Needed: the bracket that hinges the right rear arm of a folding quadcopter to its fuselage, 300 a year, for outdoor use. From a datum on the ground amidships (x to the left, y aft, z up), it sits on a flat, slightly raised land on the flank at x −37.5, spanning y 49 to 100 and z 51 to 91, with M3 inserts at (y, z) 68.5, 56.5; 95, 56.5; 64, 82 and 94, 83; a 13 × 8 mm lead opening at y 89, z 63 must stay free. The hinge axis is vertical at x −52, y 86. The arm's knuckle is 26 mm across from z 54 to 72, with three 2.4 mm dogs on top, 120° apart and one along the arm (6 to 10.5 mm out, 4 wide at the crest, 12° flanks), and drops 2.1 mm to unlock; on the arm's front side the knuckle has a cheek of its own height, which tapers from 12.3 mm off the arm's midline, 4 mm out from the hinge axis, to 9.3 mm, 19 mm out; the arm, 18 mm wide, swings 120°, from 34° aft of sideways to forward. Its pin measures 9.96 mm below the knuckle and 4.98 mm above, where it runs in a flanged 5 × 6 × 4 bush that also carries a 9.6 mm spring. Proof load: 20 N upward, 186 mm out.

The proof load makes 20 N × 186 mm = 3.7 N·m. The lugs' bearings lie 24.3 mm apart, so each takes about 153 N sideways.

I print the fork in PA12, because lugs, gussets, lock pockets and lead opening then come in one piece without a mould. The bearing bores are reamed: 10 mm in the lower lug for the pin's thick end, 6 mm in the upper one for the bush. The bush's flange is sunk, and the spring stands on it.

The lower lug is 3.7 mm thick. The upper one is 5 mm, because the three lock pockets are cut into it. As the pockets are 120° apart, like the two arm positions, one set locks both. The gap between the lugs leaves the knuckle its 2.1 mm drop.

Gussets tie both lugs to the 2.2 mm pad, and their faces stop the arm at each end. A 2 mm cove eases the notch above the upper lug. The lower gusset is the weak spot, at an estimated 22 MPa, and needs a test.

CAD program (FreeCAD, mm):

```python
"""Fork right."""

import math
import FreeCAD as App
import Part
from FreeCAD import Vector

SEAM = 0.3
REAR_HINGE = (52, 86)
REAR_MOTOR = (206, 190)
REAR_FOLD = 120
REAR_SWEEP = math.degrees(math.atan2(REAR_MOTOR[1] - REAR_HINGE[1], REAR_MOTOR[0] - REAR_HINGE[0]))
REAR_ARM_HALF = 9
BUSH_D = 6
BUSH_L = 3.5
FLANGE_D = 10
REAR_Z = 63
REAR_KNUCKLE = 18
REAR_R = 13
REAR_EARS = (REAR_Z - REAR_KNUCKLE / 2, REAR_Z + REAR_KNUCKLE / 2)
DROP, JOURNAL_R = 2.1, 4.98
TEETH, TOOTH_R, TOOTH_TOP, TOOTH_H, TOOTH_FLANK, TOOTH_GAP = 3, (6, 10.5), 4, 2.4, 12, 0.6  # the flanks lock themselves, and the gap lets them wedge home
LUG_GAP = (REAR_EARS[0] - DROP, REAR_EARS[1] + TOOTH_GAP)
LUG_Z = (LUG_GAP[0] - 3.7, LUG_GAP[1] + 5)
PAD_X, PAD_T_FORK, PAD_Y, PAD_Z, FORK_COVE = 37.5, 2.2, (49, 100), (51, 91), 2
FORK_SCREWS = [(68.5, 56.5), (95, 56.5), (64, 82), (94, 83)]  # y, z
CHEEK = [(4, -12.3), (19, -9.3)]  # the knuckle's cheek, which ends in a step on the arm
SLEEVE = (13, 8)
REAR_WAY = (REAR_HINGE[1] + 3, REAR_Z)
BUSH_Z = LUG_GAP[1] + BUSH_L  # the upper bush is sunk in its lug, and the spring stands on its flange
X, Y, Z = Vector(1, 0, 0), Vector(0, 1, 0), Vector(0, 0, 1)


def rods(spots, way, d, length):
    return [Part.makeCylinder(d / 2, length, Vector(*p), way) for p in spots]


def countersinks(spots, way, d=4.6):
    return [Part.makeCone(d / 2, 0, d / 2, Vector(*p), way) for p in spots]


def prism(points, span):
    """The outline in x, y drawn out along z."""
    corners = [Vector(x, y, span[0]) for x, y in points]
    face = Part.Face(Part.makePolygon(corners + corners[:1]))
    return face.extrude(Z * (span[1] - span[0]))


def panel(u, v, radii, span):
    """A rectangle between those limits in y, z, with round corners, drawn out along x."""
    corners = [Vector(span[0], y, z) for y, z in ((u[0], v[0]), (u[1], v[0]), (u[1], v[1]), (u[0], v[1]))]
    arcs = []
    for i, (p, r) in enumerate(zip(corners, radii)):
        back = (corners[i - 1] - p).normalize()
        ahead = (corners[(i + 1) % 4] - p).normalize()
        middle = p + (back + ahead) * (r * (1 - math.sqrt(0.5)))
        arcs.append((p + back * r, middle, p + ahead * r))
    edges = []
    for i, arc in enumerate(arcs):
        edges.append(Part.Arc(*arc).toShape())
        edges.append(Part.LineSegment(arc[2], arcs[(i + 1) % 4][0]).toShape())
    return Part.Face(Part.Wire(edges)).extrude(X * (span[1] - span[0]))


def face_teeth(play):
    """The radial dogs that lock a rear arm, open and folded."""
    lean = math.tan(math.radians(TOOTH_FLANK))
    foot, crest = TOOTH_TOP / 2 + TOOTH_H * lean, TOOTH_TOP / 2 - play * lean
    section = [(-foot, 0), (foot, 0), (crest, TOOTH_H + play), (-crest, TOOTH_H + play)]
    corners = [Vector(TOOTH_R[0] - play / 2, y, REAR_EARS[1] + z) for y, z in section]
    tooth = Part.Face(Part.makePolygon(corners + corners[:1])).extrude(X * (TOOTH_R[1] - TOOTH_R[0] + play))
    teeth = []
    for k in range(TEETH):
        turned = tooth.copy()
        turned.rotate(Vector(0, 0, 0), Z, REAR_SWEEP + 360 / TEETH * k)
        turned.translate(Vector(REAR_HINGE[0], REAR_HINGE[1], 0))
        teeth.append(turned)
    return teeth


def make_fork_left():
    (hx, hy), half, folded = REAR_HINGE, REAR_ARM_HALF + 0.15, REAR_SWEEP - REAR_FOLD
    swing = [(REAR_SWEEP, 0, half), (REAR_SWEEP, 30, half), (0, 60, -20), (folded, 30, -half)]

    def swept(*corners):
        points = []
        for turn, x, y in (*swing, *corners):
            v = App.Rotation(Z, turn).multVec(Vector(x, y, 0))
            points.append((hx + v.x, hy + v.y))
        return points

    web = prism([(PAD_X + 0.2, hy - 22), (PAD_X + 2, hy - 22), (hx - 9.5, hy - 14), (hx - 3, hy - 10), (hx + 8, hy + 6), (hx + 5, hy + 15.8), (hx - 6, hy + 15.5), (PAD_X + 0.2, hy + 13)], LUG_Z)
    web = web.common(panel((hy - 22.5, hy + 16), LUG_Z, (4, 4, 4, 4), (PAD_X, hx + 20)))
    web = web.cut(prism(swept((folded, 0, -half)), LUG_Z))  # its two faces stop the arm, open and folded
    web = web.cut(prism(swept(*((folded, x, y - 0.1) for x, y in CHEEK[::-1])), LUG_GAP))  # the cheek passes between the lugs, which keep their gussets
    web = web.removeSplitter()

    barrel = Part.makeCylinder(REAR_R, LUG_Z[1] - LUG_Z[0], Vector(hx, hy, LUG_Z[0]))
    barrel = barrel.makeFillet(2.2, [e for e in barrel.Edges if isinstance(e.Curve, Part.Circle)])

    # eases the notch between the upper lug and the pad
    cove_x, cove_z = PAD_X + PAD_T_FORK + FORK_COVE, LUG_Z[1] + FORK_COVE
    cove = Part.makeBox(FORK_COVE + 1, 27, FORK_COVE + 1, Vector(cove_x - FORK_COVE - 1, hy - 14, cove_z - FORK_COVE - 1))
    cove = cove.cut(Part.makeCylinder(FORK_COVE, 27, Vector(cove_x, hy - 14, cove_z), Y))

    outer = PAD_X + PAD_T_FORK
    p = panel(PAD_Y, PAD_Z, (5, 5, 5, 24), (PAD_X, outer))
    p = p.makeFillet(1.6, [e for e in p.Edges if e.CenterOfMass.x > outer - 0.01])
    p = p.fuse([web, barrel]).removeSplitter()
    p = p.fuse(cove).removeSplitter()
    p = p.cut(rods([(hx, hy, LUG_GAP[0])], Z, 2 * (REAR_R + SEAM), LUG_GAP[1] - LUG_GAP[0]))
    p = p.cut(rods([(hx, hy, LUG_GAP[1])], Z, BUSH_D, LUG_Z[1] - LUG_GAP[1]))
    p = p.cut(rods([(hx, hy, LUG_Z[0])], Z, 2 * JOURNAL_R + 0.04, LUG_GAP[0] - LUG_Z[0]))
    p = p.cut(rods([(hx, hy, BUSH_Z)], Z, FLANGE_D + 0.4, 5))
    p = p.cut(face_teeth(TOOTH_GAP))
    way_y = (REAR_WAY[0] - SLEEVE[0] / 2, REAR_WAY[0] + SLEEVE[0] / 2)
    way_z = (REAR_WAY[1] - SLEEVE[1] / 2, REAR_WAY[1] + SLEEVE[1] / 2)
    p = p.cut(panel(way_y, way_z, (2.5, 2.5, 2.5, 2.5), (PAD_X, hx)))  # way for the leads
    p = p.cut(rods([(PAD_X, y, z) for y, z in FORK_SCREWS], X, 3.4, PAD_T_FORK))
    p = p.cut(rods([(outer, y, z) for y, z in FORK_SCREWS], X, 6.9, 30))
    p = p.cut(countersinks([(outer, y, z) for y, z in FORK_SCREWS], Vector(-1, 0, 0), 6.8))
    return p.removeSplitter()


piece = make_fork_left()

result = piece.mirror(Vector(0, 0, 0), X)
Part.show(result)
```
